- Holds the upper end of a gas spring that lifts a forklift's steel hood; one on each side.
- Datum: the hood's flat underside, 4 mm sheet.
- Spring's eye: 21 below the datum, 10 wide, on a shoulder screw with an 8 mm shoulder 12 long and an M6 thread 11 long. The screw goes in from the truck's middle, and the spring hangs on that side of the lug.
- Force: 450 N, 19° off upright with the hood shut. As the hood opens the spring swings about 71°, until it lies parallel to the sheet.
- The spring's tube is 18 in diameter and begins 18 from the eye's centre.
- 400 a year.

The force is small, so the screw decides the thickness. Its thread is 11 mm long, and a 15 mm plate takes all of it without a nut.

The lug is S235 like most light sheet work, and welds readily to the hood. It tapers from a foot 44 mm long to a nose of 12 mm radius round the hole. The long foot spreads the push along the thin sheet, whichever way the spring points. The spring acts 13.5 mm beside the plate's middle, which bends the foot at only about 4 MPa.

With the hood open, the tube begins just past the lug's tapered edge and lies 12 mm clear of the sheet. The outline is laser-cut, then the hole is drilled and tapped M6.

The part in build123d (millimetres):

```python
"""Upper strut lug, drawn where it stands on the truck: x points forward and y up from the floor.

The hood's underside is y = 941, and the plate's thickness lies along z.
"""

import math
from build123d import *

CUT = Mode.SUBTRACT
SIDES = (1, -1)  # front, rear
UP = (0, 0, 1)


def sin(angle):
    return math.sin(math.radians(angle))


def cos(angle):
    return math.cos(math.radians(angle))


def polar(radius, angle, about=(0, 0)):
    return about[0] + radius * cos(angle), about[1] + radius * sin(angle)


def both(*us):
    return [s * u for s in SIDES for u in us]


def holes(diameter, places, depth=None, on=Plane.XY):
    """Holes at (u, v) of a plane: through all, or that deep under the plane."""
    with Locations(*[(on * Pos(u, v)) for u, v in places]):
        Cylinder(diameter / 2, depth or 4000, align=(Align.CENTER, Align.CENTER, Align.MAX if depth else Align.CENTER), mode=CUT)


SHOULDER_SCREW = {8: (6, 11, 13, 5.5, 4), 10: (8, 13, 16, 7, 5)}  # ISO 7379: thread, its length, head, its height, key
LUG_T = 20
LUG_R = 38
PIN_HOLE = 30.1
KEEPER_R = 25


def lug(base, eye, keeper, radius=LUG_R, thick=LUG_T, bore=PIN_HOLE):
    """A plate that runs from the two corners of its base round an eye."""
    a, b, centre = Vector(*base[0]), Vector(*base[1]), Vector(*eye)
    touch = [centre + (p - centre).normalized().rotate(Axis.Z, way * math.degrees(math.acos(radius / (p - centre).length))) * radius for p, way in ((a, -1), (b, 1))]
    nose = centre - ((a - centre).normalized() + (b - centre).normalized()).normalized() * radius
    extrude(Face(Wire([Edge.make_line(a, b), Edge.make_line(b, touch[1]), Edge.make_three_point_arc(touch[1], nose, touch[0]), Edge.make_line(touch[0], a)])), thick, UP)
    holes(bore, [eye])
    if keeper is not None:
        holes(6, [polar(KEEPER_R, keeper, eye)])


HOOD_Z = 945
HOOD_T = 4
HOOD_UNDERSIDE = HOOD_Z - HOOD_T
HOOD_LUG_T = 15
STRUT_HEAD = (-1172, 920)
STRUT_PIN = (8, 12)
base = [(STRUT_HEAD[0] + dy, HOOD_UNDERSIDE) for dy in both(22)]
eye = STRUT_HEAD

with BuildPart() as plate:
    lug(base, eye, None, 12, HOOD_LUG_T, SHOULDER_SCREW[STRUT_PIN[0]][0])

result = plate.part
```
